We need the outer casing for the body of a wafer robot that hangs through a 210 mm round table opening. Heights are from the casing's lower edge. At the bottom it fits round a base plate 197.6 mm across, from 0 to 14 mm. At the top it fits round a spigot of the same diameter, from 250 to 254 mm, and meets the flange there. For service it must slide off downwards, over a cover that is also 197.6 mm across, without anything else being undone.

Two drive motors stand close inside it, the lower one from 59 mm up, so it needs air openings, none over 10 mm wide for finger safety. Belts close behind them have a guard of their own, a curved sheet 197.4 mm across its outside, which stands from -40 to 18 degrees and reaches up to 49 mm. The casing carries no load but its own weight. It works in a clean room. 200 a year.

A plain cylinder is all that can slide off over the cover, so I start from drawn aluminium tube. It is bored to 198 mm from both ends, which gives 0.2 mm of play per side on the spigots. The outside is 202 mm and leaves 4 mm all round in the table.

The 2 mm wall is enough for countersunk M2.5 screws: their heads sink 1.45 mm. Two of them, 7 mm up, go into the edge of the base plate and hold the shell; the flange's spigot only centres it.

Fourteen 10 mm vents are evenly spaced at 37.5 mm, above the base plate and below the two motors. They are round, so they are drilled on an indexing jig, and a light countersink breaks each edge. The belt guard stands 0.3 mm behind three of them. It covers two, and the third but for a 2.5 mm wide edge, so little more than eleven are left for the air. Their cooling effect is still to be tested. The tube is black anodised.

The part in CadQuery (millimetres):

```python
"""Shell."""

import cadquery as cq

CLEARANCE = {2: 2.2, 2.5: 2.7, 3: 3.4, 4: 4.5, 6: 6.6}
SUNK_HEAD = 2.24  # ISO 10642, times the thread
BODY_D, SHELL_WALL, SHELL_Z, FLANGE_Z = 202, 2, 8, 262
VENT_D, VENT_MOUTH, VENT_COUNT, VENT_Z = 10, 10.8, 14, 45.5  # the mouth breaks the edge by 0.4, and by 0.25 where the shell curves away
SHELL_SCREW_ANGLES, SHELL_SCREW_Z = (30, 150), 7


def drill(d, wide, depth, z):
    """Drill with a 90 degree mouth, pointing at the axis from just outside the shell on +x."""
    return (
        cq.Workplane("XZ", origin=(BODY_D / 2 + 0.5, 0, z))
        .polyline([(0, 0), (0, wide / 2), (-(wide - d) / 2, d / 2), (-depth, d / 2), (-depth, 0)])
        .close()
        .revolve(360, (0, 0), (1, 0))
    )


VENT_ANGLES = [-90 + 360 * k / VENT_COUNT for k in range(VENT_COUNT)]

part = (
    cq.Workplane("XY")
    .circle(BODY_D / 2)
    .circle(BODY_D / 2 - SHELL_WALL)
    .extrude(FLANGE_Z - SHELL_Z)
    .edges("%CIRCLE")
    .chamfer(0.3)
)

vent = drill(VENT_D, VENT_MOUTH + 1, 2 * SHELL_WALL, VENT_Z - SHELL_Z)
for angle in VENT_ANGLES:
    part = part.cut(vent.rotate((0, 0, 0), (0, 0, 1), angle))

screw = drill(CLEARANCE[2.5], 2.5 * SUNK_HEAD + 1, 2 * SHELL_WALL, SHELL_SCREW_Z)
for angle in SHELL_SCREW_ANGLES:
    part = part.cut(screw.rotate((0, 0, 0), (0, 0, 1), angle))

result = part
```
